- This is the visible top face of a household robot vacuum, and what the buyer sees first on opening the carton.
- It lies in a flat round recess, 300.6 mm across and 2.5 mm deep, and finishes flush with the rim. The recess backs it all over, and glue holds it there. At its centre is a dish 10 mm across and 0.8 mm deep.
- A push button 18 mm in diameter comes up through it, 100 mm ahead of the centre. It moves 0.3 mm and must not rub.
- Hands and small objects press on it. Sun through a window may warm it 30 K above the body.
- 100,000 a year.

Looks and knocks settle the material: polycarbonate, injection moulded in a polished cavity so that the gloss comes straight from the tool.

The disc is 300 mm across, which leaves 0.3 mm all round. Warmed by 30 K, it grows 150 x 0.000065 x 30 = 0.29 mm at the edge, so if it is laid centrally it still doesn't press on the rim. At 2.5 mm thick it fills the recess and lies flush. The button's hole is 18.8 mm, 0.4 mm clear on each side.

A gate on the edge would show, and would fill the disc from one side. I feed it in the middle of the hidden face, so the plastic runs 150 mm in every direction, and the scar lies in the dish below. The plastic parts round the button's hole and meets again ahead of it, which leaves a weld line of up to 150 - 100 - 9.4 = 41 mm from the hole to the edge. From a cavity at the usual temperature it would show in the gloss, so the cavity's face must be heated to about 145 °C, where polycarbonate softens, before each shot, and cooled after it. The edges lean 0.6 degrees toward the visible face to leave the mould. There are no ribs or bosses, since they could show as sink marks in the gloss.

The model, in build123d:

```python
"""Top plate."""

from functools import cache
from build123d import *

ADD, CUT, CLIP = Mode.ADD, Mode.SUBTRACT, Mode.INTERSECT
DRAFT = 0.6
PLATE_R, PLATE_T = 150, 2.5
START_AT = (0, 100)
START_D = 18


def discs(d, *centres):
    with BuildSketch() as sketch:
        with Locations(*(centres or [(0, 0)])):
            Circle(d / 2)
    return sketch.sketch


def shape(*outlines, within=None, less=(), grow=0, r=0):
    """Outlines joined, clipped and cut, with rounded corners, grown or shrunk all round."""
    with BuildSketch() as sketch:
        add(list(outlines))
        if within:
            add(within, mode=CLIP)
        for outline in less:
            add(outline, mode=CUT)
        if r:
            fillet(sketch.vertices(), r)
        if grow:
            offset(amount=grow, kind=Kind.INTERSECTION)
    return sketch.sketch


def prism(outline, z0, z1, angle=DRAFT):
    """An outline drawn out from z0, where it has its size, to z1; its sides lean in by the angle."""
    solids = []
    for face in outline.faces():
        solid = Solid.extrude(Pos(0, 0, z0) * face, (0, 0, z1 - z0))
        if angle:
            sides = [f for f in solid.faces() if abs(f.normal_at().Z) < 0.5]
            solid = solid.draft(sides, Plane((0, 0, z0), z_dir=(0, 0, z1 - z0)), angle)
        solids.append(solid)
    return Part(Compound(solids).wrapped)


def drafted(outline, z0, z1, mode=ADD, angle=DRAFT):
    """Adds, cuts or clips by a prism that narrows from z0 to z1."""
    add(prism(outline, z0, z1, angle), mode=mode)


@cache
def make_top_plate():
    """The glossy disc"""
    with BuildPart() as plate:
        drafted(shape(discs(2 * PLATE_R), less=[discs(START_D + 0.8, START_AT)]), PLATE_T, 0)
    return plate.part


result = make_top_plate()
```
